Cables and air tubes arrive at the root of a robot's arm and go on into a cable chain. They need a tray that is also the floor of a junction box.

x runs along the arm from its frame's root, y rearward from the middle of the arm plate, z up from the plate's top.

- Arm plate: 20 thick, M4 threads at x −30, 40 and 140, y 0.
- Cables arrive near x −60; the first chain link turns from x 214.5.
- Chain end: two M4 at x 198, y −36 and 4, fastened from above.
- Two sockets: centres x 120, y ±9, M3 at 22 either side.
- Earth screw: M4 at x 166, y 16.
- Box hood: x 61 to 209, y −53 to 31, walls 2; M3 through its rear wall at x 71 and 199, z 8.
- A slider passes in front, back to y −65.5.
- Quantity: 300 a year.

Floor, guard wall and screw lip all run the full length, so one 6063-T6 extrusion, cut to 276 mm, does the work of a tray with several brackets.

It runs from x −63, where the cables arrive, to 213, just short of the turning link. The front wall is 3 thick and 45 high, and keeps the cables off the slider. Its face at y −61 leaves 4.5 mm.

The floor is 4 thick. An M4 countersink takes 2.2 of that, so the heads lie flush under the cables, and M3 threads for the sockets get eight turns. The chain's two holes take pressed-in studs, so its nuts go on from above.

At the rear a lip 8 thick and 12 high fits inside the hood's wall and holds its M3 screws over 5.6 mm. Above the lip the back stays open, so cables can be laid in from behind. Three 5 mm holes go through the front wall.

The part in CadQuery (millimetres):

```python
"""Duct, drawn where it stands on the robot: the brief's y 0 is y 321 here and its z 0 is z 404; x is the same."""

import cadquery as cq

CLEAR = {2.5: 2.9, 3: 3.4, 4: 4.5, 5: 5.5, 6: 6.6, 8: 9}
ARM_Z, ARM_BACK, ARM_H = 336, 311, 136
ARM_PLATE_T = 20
DUCT_X, DUCT_Y, DUCT_H, DUCT_FLOOR, DUCT_HOLES, DUCT_SCREWS = (-63, 213), (260, 350), 45, 4, (-8, 75, 157), (-30, 40, 140)
DUCT_Z, DUCT_WALL, DUCT_LIP = ARM_Z + ARM_H / 2, 3, 12
Y_BOX_X = (61, 209)
BOX_SCREW_END = 10
BOX_SCREW_Z = 4
Y_EARTH = (166, 337)
CONNECTOR_EAR = 22
CHAIN_PIN = (231, 305)
CHAIN_FOOT, CHAIN_HOLES = (22, 44), 20
Y_CONNECTORS = [(120, y) for y in (330, 312)]

y0, y1 = DUCT_Y
top, floor = DUCT_Z + DUCT_H, DUCT_Z + DUCT_FLOOR

duct_section = [
    (y0, DUCT_Z),
    (y1, DUCT_Z),
    (y1, DUCT_Z + DUCT_LIP),
    (y1 - 8, DUCT_Z + DUCT_LIP),
    (y1 - 8, floor),
    (y0 + DUCT_WALL, floor),
    (y0 + DUCT_WALL, top),
    (y0, top),
]
chain_screws = [(CHAIN_PIN[0] - sum(CHAIN_FOOT) / 2, CHAIN_PIN[1] + y) for y in (-CHAIN_HOLES, CHAIN_HOLES)]
connector_screws = [(x + i * CONNECTOR_EAR, y) for x, y in Y_CONNECTORS for i in (-1, 1)]
box_screws = [(x, floor + BOX_SCREW_Z) for x in (Y_BOX_X[0] + BOX_SCREW_END, Y_BOX_X[1] - BOX_SCREW_END)]

floor_plane = cq.Workplane("XY", origin=(0, 0, floor))
wall_plane = cq.Workplane("XZ", origin=(0, y0, 0))
lip_plane = cq.Workplane("XZ", origin=(0, y1, 0))

duct = (
    cq.Workplane("YZ", origin=(DUCT_X[0], 0, 0))
    .polyline(duct_section)
    .close()
    .extrude(DUCT_X[1] - DUCT_X[0])
    .edges("|X")
    .fillet(1)
)

duct = (
    duct.copyWorkplane(floor_plane)
    .pushPoints([(x, ARM_BACK + ARM_PLATE_T / 2) for x in DUCT_SCREWS])
    .cskHole(CLEAR[4], 2.24 * 4, 90)  # ISO 10642
)
duct = duct.copyWorkplane(floor_plane).pushPoints(chain_screws).hole(4)  # for self-clinching studs M4
duct = duct.copyWorkplane(floor_plane).pushPoints(connector_screws).hole(3)
duct = duct.copyWorkplane(floor_plane).pushPoints([Y_EARTH]).hole(CLEAR[4])
duct = duct.copyWorkplane(lip_plane).pushPoints(box_screws).circle(3 / 2).cutBlind(8)
duct = duct.copyWorkplane(wall_plane).pushPoints([(x, DUCT_Z + 26) for x in DUCT_HOLES]).hole(5, DUCT_WALL)

result = duct
```
